An amplifier hangs on an upright plate across a simulator's control pedestal. One end of that plate needs a support on the steel base frame, and the mains earth needs its connection to the frame close by. Coordinates in the plate's plane: x from the pedestal's middle, z from the floor.

- The base tube is 50 mm square, with its inner face at x 275 and its top at z 75.
- The amplifier's plate is held by two M5 screws at x 243, z 86 and 104. It covers everything up to z 115.
- Three M4 ring terminals, 8 mm wide, must stay reachable above it, each on a screw of its own. Screws are 6 mm long, with 1.5 mm of terminal and washer under the head.
- The side cover's inner face runs from x 322 at z 75 to x 292 at z 152.
- Load about 20 N; fault current must reach the frame.
- Two a year.

Earth current wants a short metal path that cannot work loose, so the bracket is mild steel and is welded to the tube. Its outline has a step that sits on the tube's top and inner face at once. That locates it for welding and gives two seams.

From there it rises past the amplifier's plate to z 152. The three M4 earth holes lie in a row at z 142, 22 mm apart, so 8 mm terminals do not touch each other and stay clear of the plate's edge at z 115.

A thickness of 4.76 mm holds the 4.5 mm of thread that the earth screws have left, and the M5 threads as well. All five holes are tapped after laser cutting. The earth points are masked when the frame is painted.

The part in build123d (millimetres):

```python
"""Earth bracket, drawn lying flat: x is from the pedestal's middle, y is the height from the floor, and z is the thickness."""

import math
from build123d import *

def tan(angle):
    return math.tan(math.radians(angle))


PLATE_5 = 4.76
WIDTH = 650
TUBE = 50
FLOOR_Z = 25
BASE_Z = FLOOR_Z + TUBE
TUBE_X, TUBE_Z = (WIDTH - TUBE) / 2, FLOOR_Z + TUBE / 2
LEAN = 21.5
AMP_BAND, LUG_SCREWS = 40, ((243, 86), (243, 104))
EARTH_AT = ((219, 142), (175, 142), (197, 142))
BAND_Z, BAND_X = BASE_Z + AMP_BAND, TUBE_X - AMP_BAND * tan(LEAN)


def plate_lug(inner_corners, earth_screws=()):
    """It is welded on the top and the inner face of a side tube, and carries one end of the amplifier plate."""
    wall = WIDTH / 2 - TUBE
    with BuildPart() as lug:
        with BuildSketch():
            Polygon((wall - 15, TUBE_Z), (wall, TUBE_Z), (wall, BASE_Z), (TUBE_X, BASE_Z), (BAND_X, BAND_Z), *inner_corners, align=None)
            with Locations(*LUG_SCREWS):
                Circle(5 / 2, mode=Mode.SUBTRACT)
            for spot in earth_screws:
                with Locations(spot):
                    Circle(4 / 2, mode=Mode.SUBTRACT)
        extrude(amount=PLATE_5)
    return lug.part


(outer, z), (inner, _) = EARTH_AT[:2]

result = plate_lug([(outer + 12, z + 10), (inner - 10, z + 10), (inner - 10, z - 10)], EARTH_AT)
```
